In the cutting section of a press tool, a sprung plate slides on four pins, which also enter the lower die and line the two halves up. Please design the pin; four a year.

Heights count from the back of the punch plate that holds it. That plate is 28 mm thick, bored 20.00 mm, with a recess 25 mm wide and 5 mm deep at the back; a hard plate closes it behind. The sprung plate's self-lubricating bush, 20.00 mm bore, sits between 46 and 76 mm at rest and slides 14 mm toward the punch plate. The lower die has 20 mm bushes, 40 mm deep, starting at 63 mm when closed.

The pin must enter these before the strip locators, whose tips are at 85 mm. Side load is 375 N at 78 mm. It runs at 40 strokes a minute, with no daily greasing.

Wear and straightness matter more than strength here, so the pin is bearing steel, turned, hardened and ground.

It is 95 mm long. The tip leads the locators by 10 mm and, closed, goes 32 mm into the lower bush. The running part is 19.97 mm, for 0.03 mm of play. From the punch plate's face the side load has a 50 mm lever: 375 x 50³ / (3 x 210,000 x 7,854) = 0.009 mm, well inside that play.

The seat is 20.02 mm, a light press fit, and ends in a 3 mm taper that starts it in the bore as the pin is pushed in from behind. A head 24 mm wide and 5 mm thick fills the recess's depth, so the pin cannot be pulled through or pushed back. The tip tapers to 18 mm over 3 mm to find the lower bush. A 60° centre in the tip supports it for grinding.

The part in CadQuery (millimetres):

```python
"""Short guide pin."""

import math
import cadquery as cq

SHOE_T = 45
EDGE = 1
RISER_T, BACKING_T, PUNCH_PLATE_T = 31, 12, 28  # division of the stacks
CUT_BACKING_Z = SHOE_T + RISER_T
CUT_PLATE_Z = CUT_BACKING_Z + BACKING_T
PRESS = 0.02
RUN = 0.03
PIN_D, PIN_HEAD_D, PIN_HEAD_T, PIN_TOP_Z, PIN_LEAD, CENTRE_D = 20, 24, 5, 183, 3, 4


def turned(steps):
    """A solid of revolution from (diameter, z) corners, back to tip."""
    corners = [(0, 0), *[(d / 2, z) for d, z in steps], (0, steps[-1][1])]
    return cq.Workplane("XZ").polyline(corners).close().revolve(360, (0, 0, 0), (0, 1, 0))


def headed(head_d, head_t, d):
    return [(head_d, 0), (head_d, head_t), (d, head_t)]


def guide_pin_steps(base):
    length, seat, run = PIN_TOP_Z - base, PIN_D + PRESS, PIN_D - RUN
    return headed(PIN_HEAD_D, PIN_HEAD_T, seat) + [
        (seat, PUNCH_PLATE_T - PIN_LEAD), (run, PUNCH_PLATE_T), (run, length - PIN_LEAD), (PIN_D - 2 * EDGE, length)]


base = CUT_PLATE_Z

centre = cq.Solid.makeCone(
    CENTRE_D / 2, 0, CENTRE_D / 2 / math.tan(math.radians(30)),
    pnt=cq.Vector(0, 0, PIN_TOP_Z - base), dir=cq.Vector(0, 0, -1))

result = turned(guide_pin_steps(base)).cut(cq.Workplane(obj=centre))
```
